This part is half the backbone of a 21 kg unmanned helicopter. Two stand 56 mm apart; 240 a year. Positions are (x aft of mast, z above ground), in mm.

M3 screws:
- main plate: x = -105, -52, 14, 41, z = 406; it spans x = -113 to 47. On the right an ear of it lies over this part at z = 411; a screw head under the ear, at x = -5 and down to z = 409, must pass as this part comes in from the side
- trays: x = -320, -250, -176, 100, 155, 208, z = 414
- antenna bridge: x = -272, -252, z = 461
- boom sockets: x = 306 and 397, z = 437.5 ± 24; latch keepers: x = 397, z = 437.5 ± 9

M4 screws, cross beams: x = -164, -124, 159, z = 395.5.

M3 threads, for neighbours screwed on from outside: (-214, 452), (-212, 424), and x = ±78, ±94, z = 394 for a removable tie at z = 366 to 375.

The main gear, radius 72.3, turns at z = 377 to 397 and must drop out downward. Behind the mast hangs a 1.2 kg tail, centred up to 0.9 m aft; allow 3 g.

Nearly every neighbour screws on from the side, so a flat plate does the whole job: 2 mm 6061, laser-cut with all its holes in one pass, and no bends. Clinch nuts in 4.2 mm holes give the threads, since 2 mm is thin for M3.

The gear decides the shape. Where the plate crosses it, 28 mm from the mast's axis, the gear reaches 66.7 mm fore and aft. A notch to ±70 mm, open below and 3 mm above the gear, lets it turn and drop out.

That leaves a strip 11 mm high over the notch, and 8 mm at a small dip near the mast, which passes the screw head. The main plate backs it as far as x = 47. From there to 70 the strip works with the tie, 35 mm below it. The tail at 3 g bends this spot by 35 N x 0.85 m = 30 N m; 30 / 0.035 / 2 = 430 N per side, or 20 MPa in the 11 x 2 strip.

Toward the boom the plate grows to 58 mm high, to spread the socket screws. Five windows take out metal between the screw rows, with rounded corners so that cracks don't start there.

CAD program (FreeCAD, mm):

```python
"""Side frame, drawn flat: y here is the height z above ground, and the thickness runs along z."""

import math
import FreeCAD as App
import Part
from FreeCAD import Vector

FRAME_T = 2
BEAM_X = (-164, -124, 159)
BEAM_Z = (369, 378, 388, 403)
BEAM_SCREW_Z = (373.5, 395.5)
PLATE_Z = (401, 411, 416)
PLATE_SCREW_X = (-105, -52, 14, 41)
PLATE_SCREW_Z = 406
TRAY_SCREW_Z = 414
NOSE_TRAY_SCREWS = (-320, -250, -176)
REAR_TRAY_SCREWS = (100, 155, 208)
BRIDGE_SCREWS = (-272, -252)
BRIDGE_SCREW_Z = 461
BRACKET_SCREWS = [(-214, 452), (-212, 424)]
SOCKET_X = (306, 397)
SOCKET_T = 12
SOCKET_HALF = 29
SOCKET_SCREW = 24
SPIGOT_Z = 437.5
CLINCH_D = 4.2
GEAR_NOTCH = (70, 400)
STRAP_SCREWS = [(x, 394) for x in (-94, -78, 78, 94)]
LATCH_SCREW = (9, 9)
CLEAR = {3: 3.4, 4: 4.5, 5: 5.5}
SIDES = (1, -1)  # above and below the boom's axis


def outline(points):
    """A face through corners (x, y), or (x, y, radius) where they are round."""
    corners, ends = [Vector(p[0], p[1], 0) for p in points], []
    for k, here in enumerate(corners):
        radius = points[k][2] if len(points[k]) > 2 else 0
        if not radius:
            ends.append([here])
            continue
        back = (corners[k - 1] - here).normalize()
        on = (corners[(k + 1) % len(corners)] - here).normalize()
        half = back.getAngle(on) / 2
        reach = radius / math.tan(half)
        middle = (back + on).normalize() * (radius / math.sin(half) - radius)
        ends.append([here + back * reach, here + middle, here + on * reach])
    edges = []
    for a, b in zip(ends, ends[1:] + ends[:1]):
        if len(a) > 1:
            edges.append(Part.Arc(*a).toShape())
        edges.append(Part.LineSegment(a[-1], b[0]).toShape())
    return Part.Face(Part.Wire(edges))


def with_radius(points, radius):
    return [(*p[:2], radius) for p in points]


def frame_holes():
    """(x, z, diameter) in a side frame."""
    threes = [(x, PLATE_SCREW_Z) for x in PLATE_SCREW_X] + [(x, TRAY_SCREW_Z) for x in NOSE_TRAY_SCREWS + REAR_TRAY_SCREWS] + [(x, BRIDGE_SCREW_Z) for x in BRIDGE_SCREWS]
    threes += [(x, SPIGOT_Z + way * SOCKET_SCREW) for x in SOCKET_X for way in SIDES] + [(SOCKET_X[1], SPIGOT_Z + way * LATCH_SCREW[1]) for way in SIDES]
    return [(*p, CLEAR[3]) for p in threes] + [(x, BEAM_SCREW_Z[1], CLEAR[4]) for x in BEAM_X] + [(*p, CLINCH_D) for p in BRACKET_SCREWS + STRAP_SCREWS]


foot, deck, low, high, end = BEAM_Z[2], PLATE_Z[1], SPIGOT_Z - SOCKET_HALF, SPIGOT_Z + SOCKET_HALF, SOCKET_X[1] + SOCKET_T / 2
notch, arch = GEAR_NOTCH
thickness = Vector(0, 0, FRAME_T)

part = outline([(-330, 402, 4), (-215, 402, 10), (-185, foot, 10), (-notch, foot, 1), (-notch, arch, 3), (notch, arch, 3), (notch, foot, 1), (190, foot, 20), (290, low, 20), (end, low, 2), (end, high, 2),
                (270, high, 20), (120, 440, 20), (66, deck, 10), (3, deck, 2), (-1, deck - 3, 2), (-10, deck - 3, 2), (-14, deck, 2), (-120, deck, 8), (-180, high, 10), (-282, high, 8), (-330, 422, 6)]).extrude(thickness)

windows = [[(-308, 424), (-245, 424), (-245, 450), (-280, 450)], [(-180, 422), (-146, 422), (-180, 454)],
           [(108, 422), (176, 422), (176, 441), (124, 431)], [(186, 422), (294, 422), (294, 457), (268, 457), (186, 443)], [(318, 419), (368, 419), (368, 456), (318, 456)]]
cuts = [outline(with_radius(window, 3)).extrude(thickness) for window in windows]
cuts += [Part.makeCylinder(d / 2, FRAME_T, Vector(x, z, 0)) for x, z, d in frame_holes()]

result = part.cut(cuts)
Part.show(result)
```
